A motor on rubber mounts drives a pump shaft that may lie up to 0.2 mm off its axis in service, and more during fitting; this loose middle piece passes the torque, 0.9 N m at 400 rpm and 1.4 N m when slow. On each side it meets a stainless disc, 30 mm across, with a tenon 7.92 mm wide and 5 mm high over its full width, with lead-ins of 0.5 mm, the two tenons at 90° to each other. The motor's 9.5 mm shaft runs right through, the motor-side disc can be set anywhere along it, and at two in each machine 600 are needed a year.

The piece slides a little on both tenons at every turn, so it should be softer than stainless and run well on it: acetal, with PTFE grease. It is a ring turned from bar, 30 mm across like the discs, with one 8 mm slot milled in each face at 90° to the other. That leaves 0.08 mm of play on a tenon.

Both slots are 5 mm deep and the ring is 13 mm long, so a web of 3 mm stays between them. With 0.4 mm of air at each disc and a 0.5 mm lead-in on the tenons, 4.1 mm of flank carries. At 1.4 N m the mean pressure is 1400/(4.1 x (15² - 6²)) = 1.8 MPa, which is low for acetal.

The 12 mm bore leaves the motor's shaft 1.2 mm on every side, so it doesn't touch in service, where the offset is 0.2 mm at most.

The part in CadQuery (millimetres):

```python
"""Coupling cross. The slot at z = 0 slides along x on the hub's tenon, the other along y on the pump shaft's."""

import cadquery as cq

ON_FLOOR = (True, True, False)
COUPLING_D = 30
TENON_W = 8
TENON_H = 5
CROSS_L = 13
CROSS_BORE = 12

cross = (
    cq.Workplane("XY")
    .circle(COUPLING_D / 2)
    .circle(CROSS_BORE / 2)
    .extrude(CROSS_L)
    .cut(cq.Workplane("XY").box(COUPLING_D, TENON_W, TENON_H, centered=ON_FLOOR))
    .cut(
        cq.Workplane("XY")
        .workplane(offset=CROSS_L - TENON_H)
        .box(TENON_W, COUPLING_D, TENON_H, centered=ON_FLOOR)
    )
)

result = cross
```
